- Connects a pool cleaner's outlet to its hose and lets the hose turn without end.
- Datum: the top of a flat plastic washer, 43.6 mm across, on the outlet. The outlet's bore is 31 mm.
- A retaining ring sits over the joint. Its eye is 39 mm across, its underside 2.8 mm and its top 4.8 mm above the datum. Below it there is room for 43.8 mm.
- The hose cuff's seat is a cone: 38 mm at its mouth, 30 mm above the datum, and 36 mm at 52 mm.
- Suction of 0.3 bar presses the joint together with 34 N. The hose pulls sideways with up to 12 N.
- Leaves and 15 mm acorns pass through.
- Chlorinated water, grit, no grease.
- 20,000 a year.

Suction pushes this joint together, so a flat flange on the washer can be both bearing and seal. The flange is 43 mm across and 2.5 mm thick, which leaves 0.3 mm under the retaining ring. At 34 N on some 600 mm² the pressure is about 0.06 MPa, so it turns freely. Acetal slides well on the washer in water.

Above the flange the spigot starts at 38.7 mm, 0.3 mm smaller than the ring's eye, which guides it. It narrows to 38.08 mm at the cuff's mouth and 36.08 mm at the tip, a light press in the hose's cone. Because it goes on growing below the mouth, a stretched cuff just slides further down and still grips.

The bore tapers from 32.8 to 31 mm, so nothing is narrower than the outlet. Both tapers also serve as draft: one core forms the bore, and the cavity the outside. The wall is 2.5 to 3.2 mm.

CAD program (build123d, mm):

```python
"""Swivel. The spigot for the cuff of 38 mm pool hose: a cone from 36 to 38 mm, which goes on growing under the cuff's mouth."""

from build123d import *

PRESS = 0.08
NECK_Z = 73
BORE_R = 15.5
CONE_TIP_D, CONE_MOUTH_D, CONE_L = 36, 38, 22  # the push-in cone of 38 mm pool hose: a male end's tip, a cuff's mouth
SPIGOT_ROOT_D, SWIVEL_FLANGE_R, SWIVEL_FLANGE_T, WASHER_T = 38.7, 21.5, 2.5, 1
CUFF_Z = 104

mouth, tip = CUFF_Z - NECK_Z - WASHER_T, (CONE_TIP_D + PRESS) / 2
with BuildPart() as swivel:
    with BuildSketch(Plane.XZ):
        Polygon((BORE_R + 0.9, 0), (SWIVEL_FLANGE_R, 0), (SWIVEL_FLANGE_R, SWIVEL_FLANGE_T), (SPIGOT_ROOT_D / 2, SWIVEL_FLANGE_T), ((CONE_MOUTH_D + PRESS) / 2, mouth), (tip, mouth + CONE_L), (tip - 0.6, mouth + CONE_L + 0.8), (BORE_R, mouth + CONE_L + 0.8), align=None)
    revolve(axis=Axis.Z)

result = swivel.part
```
